This is the first length of a humanoid's upper arm, between the yaw drive above and the cast elbow housing below.

Take the yaw drive's output face as zero and measure downward along the axis. The output is 53 mm across, with a 20 mm pilot 2 mm high, six M4 threads on 32 mm, and three 4 mm pins on 36 mm that stand out 3 mm. One pin is at the arm's front, and each pin lies midway between two threads. The elbow housing has a spigot of 44.96 mm from 60 to 76 mm, where its shoulder begins. Four M4 threads enter the spigot from the side at 68 mm, 90 degrees apart, one of them at the front.

A 5 mm cable has to enter from the front at 34 mm and run on down inside to the elbow.

The shoulder can bend the arm with 75 N m, and the yaw drive twists it with 18 N m. 300 a year; left and right should be the same.

Bending of 75 N m with a cable inside calls for a thin tube, and everything but the holes is round, so I turn it from 6061 bar. Turned from solid, the tube and its floor are one piece, with no joint at the drive.

The outside is 50 mm and the bore 45 mm, which fits the elbow's spigot. The 2.5 mm wall sees about 18 MPa in bending, so even the edges of its holes are lightly loaded.

The floor is 5 mm thick and has the pilot bore and the pin holes, which take the twist. M4 x 12 screws go in from the open end and reach 7 mm into the output. At the top the outside widens to 53 mm, to match the output's face, and a short cone leads back to the tube.

A 9 mm hole at 34 mm takes the cable in a grommet. Four 4.5 mm holes at 68 mm are for the elbow's screws.

The part in FreeCAD (millimetres):

```python
"""Arm tube. The upper arm's first length; the elbow housing's spigot goes into its open end.

z = 0 is the yaw drive's output face. z points up, so the tube lies at negative z; x points forward.
"""

import math

import FreeCAD as App
import Part
from FreeCAD import Vector

LEAD, EDGE = 0.5, 0.3  # lead-in chamfers, large and small
CLEAR = {2: 2.4, 2.5: 2.9, 3: 3.4, 4: 4.5, 5: 5.5, 6: 6.6}


class SMALL:
    spigot = 20
    bolt_circle, bolt_aside = 32, 30
    planets, pin = 3, 4
    bearing, shoulder = (50, 66, 8), 1.5
    module, pinion, annulus = 0.8, 15, 60
    centres = module * (annulus - pinion) / 2
    face = bearing[0] + 2 * shoulder


TUBE_D = 50
TUBE_BORE = 45
TUBE_L = 76
TUBE_FLOOR = 5
TUBE_SCREW_Z = -68
TUBE_PORT_Z = -34
X, Z = Vector(1, 0, 0), Vector(0, 0, 1)


def polar(d, count, start=0.0, z=0.0):
    """Points spread evenly on a circle."""
    return [spoke(d / 2, start + 360 * k / count, z) for k in range(count)]


def spoke(r, angle, z=0.0):
    return Vector(r * math.cos(math.radians(angle)), r * math.sin(math.radians(angle)), z)


def half_section(*corners):
    """The half section of a turned piece from corners (diameter, z), or (diameter, z, chamfer)."""
    plain, points = [Vector(c[0] / 2, 0, c[1]) for c in corners], []
    for k, (corner, at) in enumerate(zip(corners, plain)):
        near = (plain[k - 1], plain[(k + 1) % len(plain)])
        points += [at + (p - at).normalize() * corner[2] for p in near] if len(corner) > 2 else [at]
    return Part.Face(Part.makePolygon(points + points[:1]))


def holes(points, d, depth, mouth=0.0, normal=Z):
    """Cutters for holes that go in against the normal; mouth is a 45 degree lead-in or countersink."""
    cutters = [Part.makeCylinder(d / 2, depth, p, -normal) for p in points]
    if mouth:
        cutters += [Part.makeCone(d / 2 + mouth, d / 2, mouth, p, -normal) for p in points]
    return cutters


def bolt_points(s):
    return [p for aside in (s.bolt_aside, -s.bolt_aside) for p in polar(s.bolt_circle, s.planets, aside)]


def pin_points(s):
    return polar(2 * s.centres, s.planets)


part = half_section((0, 0), (SMALL.face, 0, LEAD), (SMALL.face, -8), (TUBE_D, -11), (TUBE_D, -TUBE_L, EDGE),
                    (TUBE_BORE, -TUBE_L, LEAD), (TUBE_BORE, -TUBE_FLOOR), (0, -TUBE_FLOOR)).revolve(Vector(), Z, 360)

cutters = holes([Vector()], SMALL.spigot, TUBE_FLOOR, LEAD)
cutters += holes(pin_points(SMALL), SMALL.pin, TUBE_FLOOR, EDGE)
cutters += holes(bolt_points(SMALL), CLEAR[4], TUBE_FLOOR)
cutters += holes([Vector(TUBE_D / 2, 0, TUBE_PORT_Z)], 9, 5, normal=X)
for k in range(4):
    cutters += holes([spoke(TUBE_D / 2, 90 * k, TUBE_SCREW_Z)], CLEAR[4], 5, normal=spoke(1, 90 * k))

result = part.cut(cutters)
Part.show(result)
```
